- 1,200 a year: four stand round the port of a wafer pod opener, and one design must fit every corner.
- It leads a hand-lowered pod into place and then carries it.
- Datum: the point on the deck where the two guide faces would meet. The pod lies toward −X and −Y; mm.
- Guide faces: X 0 and Y 0, within 0.13.
- Pod: polycarbonate skirt, 23 high, corner radius 23, about 0.3 inside both faces. Its underside rests at Z 4. The pod's separate door rests at the same height; its edges lie 10.7 inside the faces, with a corner radius of 35.
- Deck: M4 thread at (0, 0); 4 mm dowels stand 7 high at (10, −24) and (−24, 10).
- Room: the deck ends at least 28 outside the faces.
- Load: 50 N if the pod lands on one corner.
- The skirt slides here in an ISO class 3 room, so wear particles matter. The guide must not hold a static charge near the wafers. Wiped with isopropanol.

The pod's skirt rubs here every time it is set down, so I use acetal, which slides easily on polycarbonate and bears isopropanol. It must be an antistatic grade, as plain acetal insulates and would hold the charge that the rubbing leaves. The guide is milled, because the two faces must lie within 0.13 mm.

- **Shape:** two 20 mm walls form an L over a 4 mm pad. The pad reaches 35 mm inward, which puts it under both the skirt and the door. The part is symmetrical about its diagonal, so turning it by 90° suits the next corner.
- **Height:** 27 mm gives 23 mm above the pad, as high as the skirt. Chamfers of 1 mm lead the pod in, and the arms' upper ends are rounded to R4.
- **Inner corner:** R22 fits round the skirt's R23 and leaves solid material at the datum. The screw goes there, with its head sunk 4.2 mm, out of the pod's way.
- **Dowels:** two blind holes, 9 mm deep, lie 48 mm apart in the middle of the walls. They fix the position and angle, so the screw only clamps.

CAD program (OpenSCAD, mm):

```openscad
// Corner guide. Drawn for the rear right. Its origin lies where the two guide faces of SEMI E19.4 would meet; the pod rests on its pad.

$fn = 96;

eps = 0.01;
M4_CLEAR = 4.5;
M4_COUNTERBORE = 8;
DRILL_POINT = 118;
CHAMFER = 1;
DECK_TOP = 84;
PORT_Z = DECK_TOP + 4;
GUIDE_INNER_R = 22;
GUIDE_W = 55;
GUIDE_WALL = 20;
GUIDE_H = 27;
GUIDE_R = 12;
GUIDE_PAD_R = 8;
GUIDE_END_R = 4;
GUIDE_SCREW_SUNK = 4.2;
GUIDE_DOWEL_HOLE = 9;
GUIDE_DOWELS = [[10, -24], [-24, 10]];
GUIDE_DOWEL_D = 4;

reach = GUIDE_WALL - GUIDE_W;
pad = PORT_Z - DECK_TOP;

function slope(angle) = tan(angle);

// A blind hole up from z = 0, at its full size as far as depth, with the drill's point beyond.
module drilled(d, depth) {
    rotate_extrude()
        polygon([
            [0, -eps],
            [d / 2, -eps],
            [d / 2, depth],
            [0, depth + d / 2 * slope(90 - DRILL_POINT / 2)]
        ]);
}

// The outline, with its two outer sides drawn in by inset.
module plan(inset = 0) {
    side = GUIDE_WALL - inset;
    centre = GUIDE_WALL - GUIDE_R;
    hull() {
        translate([centre, centre]) circle(GUIDE_R - inset);
        translate([reach + GUIDE_PAD_R, reach + GUIDE_PAD_R]) circle(GUIDE_PAD_R);
        polygon([[reach, side], [centre, side], [side, centre], [side, reach]]);
    }
}

// The pod's corner, with its two guide faces moved out by grow.
module nest(grow = 0) {
    hull() {
        translate([-GUIDE_INNER_R, -GUIDE_INNER_R]) circle(GUIDE_INNER_R + grow);
        polygon([[-GUIDE_W, -GUIDE_W], [grow, -GUIDE_W], [-GUIDE_W, grow]]);
    }
}

module body() {
    hull() {
        linear_extrude(GUIDE_H - CHAMFER) plan();
        linear_extrude(GUIDE_H) plan(CHAMFER);
    }
}

module pocket() {
    translate([0, 0, pad]) linear_extrude(GUIDE_H - pad) nest();
    // chamfer along the top of the guide faces
    hull() {
        translate([0, 0, GUIDE_H - CHAMFER]) linear_extrude(eps) nest();
        translate([0, 0, GUIDE_H]) linear_extrude(eps) nest(CHAMFER);
    }
}

module end_round() {
    linear_extrude(2 * GUIDE_W, center = true)
        difference() {
            translate([reach, GUIDE_H]) square(2 * GUIDE_END_R, center = true);
            translate([reach + GUIDE_END_R, GUIDE_H - GUIDE_END_R]) circle(GUIDE_END_R);
        }
}

difference() {
    body();
    pocket();

    // both arms have rounded ends
    rotate([90, 0, 0]) end_round();
    rotate([90, 0, 90]) end_round();

    // counterbored screw hole
    translate([0, 0, -eps]) cylinder(d = M4_CLEAR, h = GUIDE_H + 2 * eps);
    translate([0, 0, GUIDE_H - GUIDE_SCREW_SUNK])
        cylinder(d = M4_COUNTERBORE, h = GUIDE_SCREW_SUNK + eps);

    for (p = GUIDE_DOWELS)
        translate(p) drilled(GUIDE_DOWEL_D, GUIDE_DOWEL_HOLE);
}
```
